- A suspension arm of a patrol robot swings on this piece, which must be replaceable when worn.
- Datum: the end face of a fixed steel bar, 25 mm across; outward is positive.
- In the bar: a reamed 20 mm socket 35 mm deep, then an M12 thread down to 55 mm.
- The arm brings two plain bushes with 20.08 mm bores and flanges 30 mm across. Over the flanges it measures 49 mm. It needs 0.2 mm of end play.
- Outboard, a washer 30 mm across on an M8 screw keeps the arm on.
- Motion: 13.5° of swing, all day.
- Worst load: 1,450 N across the pin, with 119 N m of bending at the bar's face.
- Wet, with grit and road salt; no greasing.
- 800 a year.

Polymer bushes that run ungreased in salt water want a smooth shaft that doesn't rust, so the pin is turned from 304 stainless.

The 119 N m must not reach a thread. A 19.98 mm spigot fills the reamed socket for 34 mm and carries the bending: 119,000 / 783 = 152 MPa, and about 170 under the inner bush, below the 190 MPa at which annealed 304 yields at least. The M12 end behind it only pulls the pin home.

A collar, 30 mm across and 5 thick, seats on the bar and gives the inner bush flange its thrust face. Two flats 27 mm apart take a spanner. The journal is 19.94 mm, which leaves 0.14 mm in the bushes. It is 49.2 mm long, so the washer clamps on its end and leaves the arm its 0.2 mm. An M8 thread 16 mm deep takes the washer's screw.

The part in OpenSCAD (millimetres):

```openscad
// Pivot pin.

$fn = 96;

ARM_X = 138;
ARM_T = 46;
PIVOT_D = 20;
BUSH_FLANGE = 1.5;
PIN_COLLAR = [30, 5];  // diameter, length
PIN_FLATS = 27;
PIN_SPIGOT = 34;
PIN_THREAD = [12, 18];  // diameter, length
PITCH = 1.25;  // M8
LEAD = 0.5;
eps = 0.01;

PIVOT_END = ARM_X + ARM_T + BUSH_FLANGE + 0.1;
PIVOT_SHOULDER = ARM_X - BUSH_FLANGE - 0.1;
BAR_END = PIVOT_SHOULDER - PIN_COLLAR[1];
PIN_TIP = -PIN_SPIGOT - PIN_THREAD[1];
PIN_END = PIVOT_END - BAR_END;

thread_r = PIN_THREAD[0] / 2;
spigot_r = (PIVOT_D - 0.02) / 2;
collar_r = PIN_COLLAR[0] / 2;
journal_r = (PIVOT_D - 0.06) / 2;

// (radius, height) corners
PIVOT_PIN = [
    [0, PIN_TIP],
    [thread_r - LEAD, PIN_TIP],
    [thread_r, PIN_TIP + LEAD],
    [thread_r, -PIN_SPIGOT],
    [spigot_r - LEAD, -PIN_SPIGOT],  // the spigot's lead-in
    [spigot_r, LEAD - PIN_SPIGOT],
    [spigot_r, 0],
    [collar_r, 0],
    [collar_r, PIN_COLLAR[1]],
    [journal_r, PIN_COLLAR[1]],
    [journal_r, PIN_END - LEAD],
    [journal_r - LEAD, PIN_END],
    [0, PIN_END]
];

// A blind thread under a face at z = 0, with the tap drill three pitches deeper.
module tapped_hole(d, pitch, depth) {
    translate([0, 0, -depth])
        cylinder(d = d, h = depth + eps);
    translate([0, 0, -depth - 3 * pitch])
        cylinder(d = d - pitch, h = depth + 3 * pitch + eps);
}

// The arm's journal and thrust face, screwed into the bar so that it can be changed.
module pivot_pin() {
    difference() {
        rotate_extrude()
            polygon(PIVOT_PIN);

        // flats on the collar
        for (s = [1, -1])
            translate([0, s * (PIN_FLATS + 4) / 2, PIN_COLLAR[1] / 2])
                cube([PIN_COLLAR[0], 4, PIN_COLLAR[1] + 2 * eps], center = true);

        translate([0, 0, PIN_END])
            tapped_hole(8, PITCH, 16);
    }
}

pivot_pin();
```
